A dispensing machine's drives and switchgear sit on one carrier, which is fitted out on the bench and then slid sideways into the cabinet.

Datum: middle of the carrier's front face at the cabinet floor; x right, z up. Sizes in mm.
- Clear height 410, clear width 1260.
- Floor threads M4 at x -380, 0, 380, 18 behind the face. Lugs with M4 threads touch the back at x ±230, z 384.
- M4 fixings for devices: rails at x -375, -5, 315, 385, z 292; three drives at x 130, 190, 250, z 171 and 333; filter at x 308 and 392, z 142; cable duct at x -350, 0, 350, z 62.
- Circuit board on M3 standoffs at x -150, -90, -30, z 112 and 192.
- Earth point M4 at x 40, z 197. The metal cases must be earthed through the carrier.
- Devices weigh about 5.5 kg and are fixed from the front only.
- 60 a year.

Earthing through the carrier rules out paint, so I use galvanised DX51D and leave it as it comes. The zinc protects it in a dry cabinet and still conducts.

The plate is 860 x 400 mm, 1.9 mm thick. That leaves 10 mm under the frame for sliding it in. A foot of 30 mm is bent to the rear along the lower edge. It takes the three floor screws and stiffens the plate. The two lugs near the top keep it from rocking.

Nobody can hold a nut behind the plate once it stands in the cabinet. The device holes are therefore 5.4 mm for pressed-in M4 nuts, and 4.2 mm for the board's standoffs. One 4 mm hole takes the earth stud. The lug holes are 5.5 mm for M4 screws, since the lugs are welded to the frame and scatter. The holes for pressed-in parts are drilled, because they need a close size; the rest are laser cut.

CAD program (FreeCAD, mm):

```python
"""Mounting plate. Stands on z = 0 with its face on y = 0."""

import math
import FreeCAD as App
import Part
from FreeCAD import Vector

THIN = 1.52
SHEET = 1.9
THICK = 3.04
BEND = {THIN: 1.6, SHEET: 2, THICK: 3.5}  # inside radius on the brake
CLEAR = {3: 3.4, 4: 4.5, 5: 5.5, 6: 6.6, 8: 9, 12: 13.5}
LOOSE = {4: 5.5, 6: 8, 8: 10, 12: 17}  # clearance holes that meet a welded piece
CLINCH = {3: (4.2, 6.3, 1.5), 4: (5.4, 7.9, 2), 5: (6.4, 8.7, 2)}  # self-clinching nuts: hole, outside, height
STUD = 4
FLOOR_Z = 203
CROSS_X = 230
MOUNT, MOUNT_Y, MOUNT_FOOT, MOUNT_FIX_X, MOUNT_LUG_Z = (860, 400), 620, 30, (-380, 0, 380), 587
DRIVE_X = (130, 190, 250)
DRIVE_Z = 455
DRIVE_FIX = 162
DIN_Z, DIN_RAILS, DIN_EDGE = 495, {"DIN rail": (-190, 400), "Breaker rail": (350, 100)}, 15  # middle and length
FILTER_XZ, FILTER_FIX = (350, 345), 84
BOARD_XZ = (-90, 355)
BOARD_FIX = (120, 80)
EARTH_XZ = (40, 400)
DUCT_Z = 265
DUCT_FIX = 350
UP = Vector(0, 0, 1)
RIGHT = Vector(1, 0, 0)
BACK = Vector(0, 1, 0)
BOTH = (-1, 1)


def drill(shape, d, points, way, depth):
    return shape.cut([Part.makeCylinder(d / 2, depth, Vector(*p), way) for p in points])


def strip(width, height, foot, t):
    """The section of a bent strip, upright with a foot towards +y, at the low end of its width."""
    def point(y, z):
        return Vector(-width / 2, y, z)

    inside = BEND[t]
    outside = inside + t
    near = outside - outside * math.cos(math.radians(45))
    far = outside - inside * math.cos(math.radians(45))
    sides = [
        Part.LineSegment(point(0, height), point(0, outside)),
        Part.Arc(point(0, outside), point(near, near), point(outside, 0)),
        Part.LineSegment(point(outside, 0), point(foot, 0)),
        Part.LineSegment(point(foot, 0), point(foot, t)),
        Part.LineSegment(point(foot, t), point(outside, t)),
        Part.Arc(point(outside, t), point(far, far), point(t, outside)),
        Part.LineSegment(point(t, outside), point(t, height)),
        Part.LineSegment(point(t, height), point(0, height)),
    ]
    return Part.Face(Part.Wire([side.toShape() for side in sides]))


FLOOR_SCREWS = [(x, MOUNT_Y + MOUNT_FOOT - 12) for x in MOUNT_FIX_X]
DIN_SCREWS = [(x + side * (length / 2 - DIN_EDGE), DIN_Z) for x, length in DIN_RAILS.values() for side in BOTH]
DRIVE_SCREWS = [(x, DRIVE_Z + side * DRIVE_FIX / 2) for x in DRIVE_X for side in BOTH]
FILTER_SCREWS = [(FILTER_XZ[0] + side * FILTER_FIX / 2, FILTER_XZ[1]) for side in BOTH]
BOARD_HOLES = [(i * BOARD_FIX[0] / 2, j * BOARD_FIX[1] / 2) for i in (-1, 0, 1) for j in BOTH]
BOARD_SCREWS = [(BOARD_XZ[0] + x, BOARD_XZ[1] + z) for x, z in BOARD_HOLES]
DUCT_SCREWS = [(x, DUCT_Z) for x in (-DUCT_FIX, 0, DUCT_FIX)]

plate = strip(MOUNT[0], MOUNT[1], MOUNT_FOOT, SHEET).extrude(RIGHT * MOUNT[0])
plate = drill(plate, CLEAR[4], [(x, y - MOUNT_Y, 0) for x, y in FLOOR_SCREWS], UP, SHEET)
for d, points in (
    (CLINCH[4][0], DIN_SCREWS + DRIVE_SCREWS + FILTER_SCREWS + DUCT_SCREWS),
    (STUD, [EARTH_XZ]),
    (CLINCH[3][0], BOARD_SCREWS),
    (LOOSE[4], [(side * CROSS_X, MOUNT_LUG_Z) for side in BOTH]),
):
    plate = drill(plate, d, [(x, 0, z - FLOOR_Z) for x, z in points], BACK, SHEET)

result = plate
Part.show(result)
```
